The lower shell of a drone's slide-in battery pack holds three things in a row: a protection board, 25.8 x 13.3 mm, with a 9 mm wide socket at the nose; a cell of 23 x 40 x 9.3 mm; and a charger board, 11.4 mm long, with a 9 mm USB-C socket at the tail. Measured with y from the drone's centre to the tail and z up from the ground it stands on, the pack runs from y = −15 to 59. It slides on rails at z = 2.6 between walls 28.6 mm apart, and its lid starts at z = 15. The bay's floor lies from z = 1.5 to 2.4, ends at y = 54.3, and has a window 8 mm wide whose rear edge is at y = 52.25. The pack must lock there and release under a thumb at less than 10 N. It is pushed home with 50 N. Moulds have no slides; 100,000 a year.

A straight pull suits an open tub, so it is moulded in ABS with 1 mm walls and 1° of draft, about half that on the cross walls, long wall and ribs inside. Both sockets' notches are open at the rim, which needs no slide. A round nose leads the pack in, and the tail narrows for two fingers, with small grip ribs.

The latch is part of the floor: a tongue 15 mm wide and 14.3 mm long under the charger. Its barb stands 1 mm down and holds 0.8 mm of the bay's floor. Moving the finger pad 1.35 mm frees it, at about 4.5 N and 1.1% strain.

Cross walls make three rooms. The rear one keeps the charger's warmth and the USB plug's push off the cell. A long wall separates the cell from a channel for the charger's leads. Ledges and stepped ribs carry the boards, and slots in the floor let air in under both.

The part in build123d (millimetres):

```python
"""Battery tub. Three rooms: protection board, cell, charger. The floor of the last is the latch, a tongue with a barb and a finger pad."""

from math import atan2, pi, radians, tan
from build123d import *

DRAFT = 1.0
SLOPE = tan(radians(DRAFT))
SHUT_DRAFT = 3  # at the edges of windows, where a mould's halves shut on each other
ROOT_R = 0.5  # in the inside corners between walls
THIN_BOARD = 0.8
BELLY_Z = 1.5
BELLY_REAR = 54.3
PACK_HALF = 14.1
PACK_Z = 2.6
PACK_FRONT = -15
PACK_REAR = 59
PACK_WALL = 1
LID_Z = 15
PACK_TAPER_Y = 50
PACK_TAIL_HALF = 10.4
PACK_FLOOR = PACK_Z + PACK_WALL
CELL_L = 40
CELL_T = 9.3
CELL_Y = 20.9
CELL_PLAY = 0.5
CELL_ENDS, LEAD_WAY_X = (CELL_Y - CELL_L / 2 - CELL_PLAY, CELL_Y + CELL_L / 2 + CELL_PLAY), 11.6
PACK_BOARD_Z = 10.7
PACK_BOARD_ENDS = (PACK_FRONT + 1.15, CELL_ENDS[0] - 1)
CONTACT_HALF = 4.5
CHARGER_Z = 9.5
CHARGER_ENDS = (46.5, PACK_REAR - 1.15)
USB_HALF = 4.6
LATCH_ROOT = CELL_ENDS[1] + 1.1
LATCH_Y = 52
LATCH_END = 56.8
LATCH_W = 15
LATCH_BARB = 1.0


def outline(corners):
    """A face through (u, v) or (u, v, radius) corners."""
    with BuildSketch() as s:
        with BuildLine():
            Polyline(*[c[:2] for c in corners], close=True)
        make_face()
        for u, v, r in (c for c in corners if len(c) > 2 and c[2]):
            fillet(s.vertices().sort_by_distance((u, v, 0))[0], r)
    face = s.sketch.face()
    return face if face.normal_at().Z > 0 else -face


def across(corners, x0, x1):
    """(y, z) corners drawn out from x0 to x1."""
    return Solid.extrude(Plane.YZ.offset(x0) * outline(corners), (x1 - x0, 0, 0))


def along(corners, y0, y1):
    """(x, z) corners drawn out from y0 to y1."""
    return Solid.extrude(Plane.XZ.offset(-y0) * outline(corners), (0, y1 - y0, 0))


def block(x0, x1, y0, y1, z0, z1, draft=0):
    """A box of these sizes at z0, which narrows toward z1 by the draft."""
    d = abs(z1 - z0) * tan(radians(draft))
    (x0, x1), (y0, y1) = sorted((x0, x1)), sorted((y0, y1))
    if not draft:
        return Solid.make_box(x1 - x0, y1 - y0, abs(z1 - z0), Plane((x0, y0, min(z0, z1))))
    ring = lambda e, z: Wire.make_polygon([(x0 + e, y0 + e, z), (x1 - e, y0 + e, z), (x1 - e, y1 - e, z), (x0 + e, y1 - e, z)])
    return Solid.make_loft([ring(0, z0), ring(d, z1)], ruled=True)


def post(x, y, z0, z1, d, draft=0):
    """A round post or hole, d across at z0, which narrows toward z1 by the draft."""
    plane, h = Plane((x, y, z0), z_dir=(0, 0, 1 if z1 > z0 else -1)), abs(z1 - z0)
    return Solid.make_cone(d / 2, d / 2 - h * tan(radians(draft)), h, plane) if draft else Solid.make_cylinder(d / 2, h, plane)


def both_sides(shape):
    return [shape, shape.mirror(Plane.YZ)]


def pack_plan(inset, z):
    """The pack from above: its round nose leads it in, and its tail narrows."""
    half, lean = PACK_HALF - inset, atan2(PACK_HALF - PACK_TAIL_HALF, PACK_REAR - PACK_TAPER_Y)
    side = [(half, PACK_FRONT + inset, 2.6 - inset), (half, PACK_TAPER_Y - inset * tan(lean / 2), 6 - inset), (PACK_TAIL_HALF - inset * tan(pi / 4 - lean / 2), PACK_REAR - inset, 3 - inset)]
    return Pos(0, 0, z) * outline([(x * u, v, r) for x in (1, -1) for u, v, r in side[::x]])


def pack_tub(wall=0.0):
    """The drafted tub with round lower edges; with a wall, its inside."""
    with BuildPart() as p:
        loft([pack_plan(wall + SLOPE * (LID_Z - z), z) for z in (PACK_Z + wall, LID_Z + bool(wall))], ruled=True)
        fillet(p.edges().group_by(Axis.Z)[0], 2 - wall)
    return p.part


def pack_notches():
    """For the blade socket and the USB-C receptacle."""
    return [block(-CONTACT_HALF - 0.1, CONTACT_HALF + 0.1, PACK_FRONT - 1, PACK_FRONT + 2, PACK_BOARD_Z + THIN_BOARD, 20, -SHUT_DRAFT),
            block(-USB_HALF, USB_HALF, PACK_REAR - 2, PACK_REAR + 1, CHARGER_Z + THIN_BOARD - 0.05, 20, -SHUT_DRAFT)]


rib = lambda x0, x1, y0, y1, top: block(x0, x1, y0, y1, PACK_Z, top, 0.55 * DRAFT) & inside
inside, slit, pad = pack_tub(0.4), LATCH_W / 2 + 0.8, BELLY_REAR + 0.3
way, gutter = LEAD_WAY_X - 0.03, PACK_FLOOR + 0.05
lead_wall = [(way - 1.04, PACK_Z), (way - 0.99, 8), (way - 0.05, 8), (way, gutter, ROOT_R), (PACK_HALF, gutter), (PACK_HALF, PACK_Z)]
with BuildPart() as p:
    add(pack_tub())
    add(pack_tub(PACK_WALL), mode=Mode.SUBTRACT)
    add([rib(-PACK_HALF, LEAD_WAY_X, CELL_ENDS[0] - 1, CELL_ENDS[0] + 0.1, PACK_BOARD_Z + THIN_BOARD),
         rib(-PACK_HALF, LEAD_WAY_X, CELL_ENDS[1] - 0.1, CELL_ENDS[1] + 1.05, PACK_FLOOR + CELL_T)])  # the rear wall keeps the charger's warmth and the plug's push off the cell
    fillet(p.edges(Select.NEW).filter_by_position(Axis.X, -PACK_HALF, 1), ROOT_R)
    add(along(lead_wall, CELL_ENDS[0] - 0.5, CELL_ENDS[1] + 0.5) & inside)  # the charger's leads run outside this wall
    fillet(p.edges(Select.NEW).filter_by_position(Axis.X, 0, way - 0.8), ROOT_R)
    carrier = rib(slit + 0.15, slit + 1.3, CELL_ENDS[1] + 0.5, PACK_TAPER_Y + 2, CHARGER_Z + 1.5) - block(0, PACK_HALF, CHARGER_ENDS[0] - 0.1, PACK_REAR, CHARGER_Z, LID_Z, -0.55 * DRAFT)
    add(both_sides(carrier))  # stepped ribs that carry the charger; the latch's slit runs along their inner feet
    fillet([e for e in p.edges(Select.NEW) if abs(e.center().X) > slit + 1], ROOT_R)
    for y0, y1 in ((PACK_FRONT, PACK_BOARD_ENDS[0] + 1.2), (PACK_BOARD_ENDS[1] - 1.2, PACK_BOARD_ENDS[1] + 0.5)):  # ledges for the board
        add(both_sides(rib(9.3, 10.4, y0, y1, PACK_BOARD_Z)))
        fillet(p.edges(Select.NEW).filter_by_position(Axis.Z, 0, PACK_BOARD_Z - 0.1), ROOT_R)
    vents = [*both_sides(block(10.2, 11.6, 43.5, 49, PACK_Z - 1, PACK_FLOOR + 1)), *(block(-7.5, 7.5, y, y + 1.3, PACK_Z - 1, PACK_FLOOR + 1) for y in (-11.5, -8.8, -6.1, -3.4))]
    add(vents, mode=Mode.SUBTRACT)  # under the charger and the protection switches
    add(pack_notches(), mode=Mode.SUBTRACT)
    with BuildSketch(Plane.XY.offset(PACK_Z - 1)):
        add(outline([(slit, LATCH_ROOT), (slit, LATCH_END + 0.8, 1.8), (-slit, LATCH_END + 0.8, 1.8), (-slit, LATCH_ROOT)]))
        add(outline([(LATCH_W / 2, 20), (LATCH_W / 2, LATCH_END, 1), (-LATCH_W / 2, LATCH_END, 1), (-LATCH_W / 2, 20)]), mode=Mode.SUBTRACT)
    extrude(amount=4, mode=Mode.SUBTRACT)
    add(across([(LATCH_Y - 3, PACK_Z + 0.1), (LATCH_Y - 0.5, PACK_Z - LATCH_BARB), (LATCH_Y, PACK_Z - LATCH_BARB), (LATCH_Y, PACK_Z + 0.1)], -3.5, 3.5))
    add([block(-6, 6, y, LATCH_END - 0.05, PACK_Z + 0.2, z, DRAFT) for y, z in ((pad, BELLY_Z - 0.4), (LATCH_END - 1.25, BELLY_Z - 0.9))])  # the pad stands proud of the belly
    for y in (BELLY_REAR - 0.8, BELLY_REAR + 1.2, BELLY_REAR + 3):  # grips
        x = PACK_HALF - (PACK_HALF - PACK_TAIL_HALF) * (y - PACK_TAPER_Y) / (PACK_REAR - PACK_TAPER_Y)
        add(both_sides(post(x - 0.1, y, LID_Z, PACK_Z + 2.4, 1.2, DRAFT)))

result = p.part
```
